This part carries the gears of a 40 Nm drive on a valve's ISO 5211 F05 top, with four M6 studs on 50 mm. From the shaft axis (x along the pipe) and the valve's top, it holds a 28 mm shaft bush flanged at height 27, and gear pins whose places set the meshes: 3 mm at (-77.3, 18.0), (-92.9, 20.2) and (-102.5, 2.9), 4 mm at (-89.5, -18.7) and 6 mm at (-57.6, -10.2), with shoulders at heights 35.6, 33, 32, 32 and 27; the second centres a spring of 5.8 mm bore standing at 31.5. A steel lid at height 49.5, held by M4 screws at (24.5, ±38) and (-123, ±14) and a 4 mm dowel at (-57.6, 40), returns the end stops' 40 Nm; 3.5 mm screws at (-67, ±47.5) and (-119, ±47) hold a cover, condensate must drain, and 10,000 are needed a year.

Nobody is to adjust gear meshes, so one piece holds the shaft bush and all five pins, and its machined bores fix every centre distance between them. At 10,000 a year a die-casting tool pays, and A380 gives the tray, pedestal, posts and bosses in one shot.

The pedestal stands on the F05 face, 65 mm across, with a 34.9 mm spigot. The end stops' 40 Nm returns through the lid; turning the valve puts 40,000 / 25 / 4 = 400 N on each stud. Ribs 5.6 mm thick join the stud bosses to the bush's hub. The M6 threads are 14 mm deep.

The outer wall, 2 mm thick at its top, meets the lid all round and closes the gear room. Each pin has its own boss, and all but the second set their gear's height; the second is 5.6 mm across, to fit inside the spring. Water collects in the well of the pedestal, which the ribs divide into four pockets, so each has a 2 mm drain.

The model, in build123d:

```python
"""Gear base."""

import math
from build123d import *

F05_D = 65
F05_PCD = 50
F05_SPIGOT = 35
F05_RECESS = 3
FRONT_X = 37.7
STEP_X = -75.5
REAR_X = -142
REAR_Y = 59.5
REAR_CORNERS = ((-126.5, REAR_Y), (-140, 35), (REAR_X, 27))
FRONT_Z = 24
REAR_Z = 29
WALL = 2.5
PLATE_Z, PLATE_T, NOSE_R = 49.5, 2.5, 43.5
PLATE_TOP = PLATE_Z + PLATE_T
BUSH_OD = 28
BUSH_PAD = 27
STUD_DEPTH, POST_DEPTH, UNDER_THREAD, WELL_Z = 14, 10, 3, 3
MODULES = (0.5, 0.5, 0.6, 0.8, 1, 1.5)
WHEELS = (42, 51, 54, 51, 54, 66)
PINION = 12
BEARINGS = (-46, -8, 61, 121, 195, 190)  # direction from each wheel to its pinion
AXLES = {1: (3, 26, 35.6), 2: (3, 26, 33), 3: (3, 26, 32), 4: (4, 30, 32), 5: (6, 35, 27)}  # pin, its length, top of its boss
AXLE_TOP = PLATE_TOP - 0.5
PIN_PRESS = 0.03
SPRING_D = 7
SPRING_WIRE = 0.6


def polar(r, angle, origin=(0, 0)):
    return origin[0] + r * math.cos(math.radians(angle)), origin[1] + r * math.sin(math.radians(angle))


def both(*points):
    """The points, then their mirror images about x, in order round an outline."""
    return [*points, *[(x, -y) for x, y in reversed(points)]]


AT, PHASE = {6: (0, 0)}, {6: BEARINGS[5] - 45}  # axis and turn of each gear: 0 is the motor, 6 the sector
for n in range(5, -1, -1):
    AT[n] = polar(MODULES[n] * (WHEELS[n] + PINION) / 2, BEARINGS[n], AT[n + 1])
    PHASE[n] = (BEARINGS[n] + 180 + (180 + WHEELS[n] * (BEARINGS[n] - PHASE[n + 1])) / PINION) % 360
STUDS = [polar(F05_PCD / 2, 45 + 90 * k) for k in range(4)]
DRAINS, DRAIN_D = both((-29, 27), (25, 27)), 2  # for condensate, one in each pocket of the well
PLATE_SCREWS, DOWEL, CASE_SCREWS = both((24.5, 38), (-123, 14)), (AT[5][0], 40), both((-67, 47.5), (-119, 47))


def outline(points, radius=0, inset=0):
    """A polygon with rounded corners, drawn in by inset."""
    with BuildSketch() as shape:
        Polygon(*points, align=None)
        if inset:
            offset(amount=-inset, kind=Kind.INTERSECTION)
        if radius:
            fillet(shape.vertices(), radius)
    return shape.sketch


def rect(x0, x1, y0, y1, radius=0):
    return outline([(x0, y0), (x1, y0), (x1, y1), (x0, y1)], radius)


def circle(d, at=(0, 0)):
    return Pos(*at) * Face(Wire.make_circle(d / 2))


def drafted(sketch, z0, z1, angle=0):
    """The sketch extruded from z0 to z1; its sides lean in by angle on the way."""
    solids = [Solid.extrude(Pos(0, 0, z0) * face, (0, 0, z1 - z0)) for face in sketch.faces()]
    if angle:
        start = Plane((0, 0, z0), z_dir=(0, 0, z1 - z0))
        solids = [s.draft([f for f in s.faces() if abs(f.normal_at().Z) < 0.01], start, angle) for s in solids]
    return solids[0] if len(solids) == 1 else Compound(solids)


def turned(*profile):
    """Points (r, z) revolved about z."""
    return Solid.revolve(Face(Wire.make_polygon([(r, 0, z) for r, z in profile])), 360, Axis.Z)


def base_plan(inset):
    side = [(FRONT_X, REAR_Y), REAR_CORNERS[0], (REAR_X + 5, 40)]
    with BuildSketch() as plan:
        add(outline(both(*side), 0, inset))
        Circle(NOSE_R + 3.6 - inset)  # room for the trough of an end stop
        fillet(plan.vertices(), 3)
    return plan.sketch


def under_rear():
    return drafted(rect(2 * REAR_X, STEP_X, -90, 90), FRONT_Z, REAR_Z, 4)


def base_well():
    return rect(-35, 31, -32.2, 32.2, 4)


def base_casting(stock=0):
    front, rear = FRONT_Z + WALL, REAR_Z + WALL
    with BuildPart() as base:
        add(drafted(base_plan(2.8), FRONT_Z, PLATE_Z, 1))  # the plate lies on this wall all round and shuts the gear room
        add(under_rear(), mode=Mode.SUBTRACT)
        add(drafted(base_plan(5.3), PLATE_Z, rear, 2), mode=Mode.SUBTRACT)
        add(drafted(base_plan(5.3 + 0.9) & rect(STEP_X + 3, 50, -70, 70), rear, front, 3), mode=Mode.SUBTRACT)
    with BuildPart() as pedestal:
        for z, x0, x1, y in ((0.5, -38, 35.3, 49.7), (FRONT_Z, -61, FRONT_X - 0.3, 52.5)):
            with BuildSketch(Plane.XY.offset(z)):
                add(rect(x0, x1, -y, y))
        loft()
        add([drafted(rect(*pocket, 3), 0, FRONT_Z, 1.5) for pocket in ((-35, 32.7, 34.2, 47.2), (-35, 32.7, -47.2, -34.2), (-80, -37.6, -47.2, 47.2))], mode=Mode.SUBTRACT)
        add(drafted(circle(F05_D), 1, -stock, 10))  # ISO 5211 F05 face and spigot
        add(drafted(circle(F05_SPIGOT - 0.1 + 1.4 * stock), -stock, 0.5 - F05_RECESS, 4 * stock))
    with BuildPart() as casting:
        add([base.part, pedestal.part])
        add(drafted(base_well(), front, WELL_Z, 1.5), mode=Mode.SUBTRACT)
        add(drafted(circle(37), WELL_Z, BUSH_PAD + stock, 1.5))
        add([drafted(circle(11.8, at), WELL_Z, STUD_DEPTH + 6, 1.5) for at in STUDS])
        add([Rot(0, 0, a) * drafted(rect(-reach, reach, -half, half), WELL_Z, top, 1.5) for a, reach, half, top in ((45, 25, 2.8, 19), (-45, 25, 2.8, 19), (90, 33, 1.8, FRONT_Z))])
        add(drafted(rect(-36, 32, -1.8, 1.8), WELL_Z, FRONT_Z, 1.5))
        floor = lambda at: rear if at[0] < STEP_X else front
        add([drafted(circle(8.6, at), floor(at), PLATE_Z, 1) for at in [*PLATE_SCREWS, DOWEL]])
        add([drafted(circle(9, at), front, rear, 3) for at in CASE_SCREWS if floor(at) == front])
        for n, (d, length, top) in AXLES.items():
            middle = min(floor(AT[n]), top) - 1
            boss = SPRING_D - 2 * SPRING_WIRE - 0.2 if n == 2 else d + 5  # the release gear's centres its spring
            add([drafted(circle(boss, AT[n]), middle, top + stock, 2), drafted(circle(d + 5, AT[n]), middle, AXLE_TOP - length, 2)])
    return casting.part


def blind_hole(d, core, depth):
    """Tapped or reamed to the depth, and drilled a little further."""
    drilled = depth + UNDER_THREAD
    return turned((0, 0), (d / 2, 0), (d / 2, depth), (core / 2, depth), (core / 2, drilled), (0, drilled + 0.3 * core))


with BuildPart() as base:
    add(base_casting())
    for d, places in [(BUSH_OD, [(0, 0)]), (4, CASE_SCREWS), (DRAIN_D, DRAINS)] + [(AXLES[n][0] - PIN_PRESS, [AT[n]]) for n in AXLES]:
        with Locations(*places):
            Hole(d / 2)
    add([Pos(*at) * blind_hole(6, 5, STUD_DEPTH) for at in STUDS], mode=Mode.SUBTRACT)  # ISO 5211 F05
    for at, d, core in [(at, 4, 3.3) for at in PLATE_SCREWS] + [(DOWEL, 4 - PIN_PRESS, 3.8)]:
        add(Pos(*at, PLATE_Z) * Rot(180, 0, 0) * blind_hole(d, core, POST_DEPTH), mode=Mode.SUBTRACT)

result = base.part
```
